A packing machine's table tilts front edge down, from 0 to 15° in 5° steps. We need the skirt round its front and sides, which stiffens the top and carries the pivots and the tilt lock.

The top is a 2.5 mm steel plate, 630 mm wide, with 48 mm front corner radii. It reaches 158 mm in front of the pivot axis and 272 mm behind it. The axis lies 21 mm below the top's upper face. A 2.5 mm back plate, 625 mm wide, closes the rear.

Two fixed arms stand inside the skirt, 623 mm apart over their outer faces. Each carries an 11 mm pivot bush and, 134 mm straight behind it, an M8 locking knob that enters the skirt from outside.

With the head removed, a gas spring loads the lock with up to about 40 N m, perhaps on one knob alone. Other knobs stand 107 mm below the table's upper face when the machine is lowered. 800 a year; damp room.

One strip of 2.5 mm S235, about 1.45 m long, runs round three sides. All holes are laser-cut in the flat, and only the two corners are rolled, to the top's 48 mm radius. It is then welded to the top and the back.

The sides are 625 mm apart inside, 1 mm clear of each arm, to allow for welding distortion and paint.

Four 9 mm holes a side lie on a 134 mm radius about the pivot, 5° apart. The lower two are 44 and 56 mm below the table's face, but the skirt ends at 38 mm. A tab 52 mm wide therefore goes down to 71 mm on each side, still well above the knobs below.

Neighbouring holes are 11.7 mm apart, which leaves 2.7 mm between them. If one knob takes everything, it presses with 40 / 0.134 = 299 N. That web then sees 299 / (2 x 2.7 x 2.5) = 22 MPa in shear.

The pivot holes are 11.2 mm for the 11 mm bushes.

CAD program (FreeCAD, mm):

```python
"""Table skirt. The front is toward -y and z = 0 is the table's upper face; the pivot axis lies at y = -82, z = -21."""

import math

import FreeCAD as App
import Part
from FreeCAD import Vector


def polar(r, angle, centre=(0, 0)):
    return centre[0] + r * math.cos(math.radians(angle)), centre[1] + r * math.sin(math.radians(angle))


SIDES = (-1, 1)  # left, right; or front, rear
CLEAR = {3: 3.4, 4: 4.5, 5: 5.5, 6: 6.6, 8: 9, 10: 11, 12: 13}  # clearance holes
TABLE_X, TABLE_FRONT, TABLE_REAR, TABLE_Z, TABLE_H, TABLE_T, TABLE_R = 315, -240, 190, 613, 38, 2.5, 48
PIVOT_Y, PIVOT_Z, QUADRANT_R, TILT, TILT_STEP = -82, 592, 134, 15, 5


def block(inset):
    """The space within the table's edge, with its two front corners rounded."""
    x, front = TABLE_X - inset, TABLE_FRONT + inset
    box = Part.makeBox(2 * x, TABLE_REAR - front, TABLE_H - TABLE_T, Vector(-x, front, -TABLE_H))
    corners = [e for e in box.Edges if abs(e.CenterOfMass.x) > x - 1 and e.CenterOfMass.y < front + 1]
    return box.makeFillet(TABLE_R - inset, corners)


def drill(shape, spots, d):
    """Drills through both sides at (y, z)."""
    holes = [Part.makeCylinder(d / 2, 2 * TABLE_X + 2, Vector(-TABLE_X - 1, y, z), Vector(1, 0, 0)) for y, z in spots]
    return shape.cut(holes)


pivot, tab = (PIVOT_Y, PIVOT_Z - TABLE_Z), PIVOT_Y + QUADRANT_R
part = block(0).cut(block(TABLE_T))
for s in SIDES:  # the tilt quadrants
    x = min(s * TABLE_X, s * (TABLE_X - TABLE_T))
    quadrant = Part.makeBox(TABLE_T, 52, 33, Vector(x, tab - 26, -TABLE_H - 33))
    corners = [e for e in quadrant.Edges
               if e.CenterOfMass.z < -TABLE_H - 32 and abs(e.CenterOfMass.y - tab) > 25]
    part = part.fuse(quadrant.makeFillet(10, corners))
part = part.removeSplitter()
part = drill(part, [polar(QUADRANT_R, -angle, pivot) for angle in range(0, TILT + 1, TILT_STEP)], CLEAR[8])
part = drill(part, [pivot], 11.2)

result = part
Part.show(result)
```
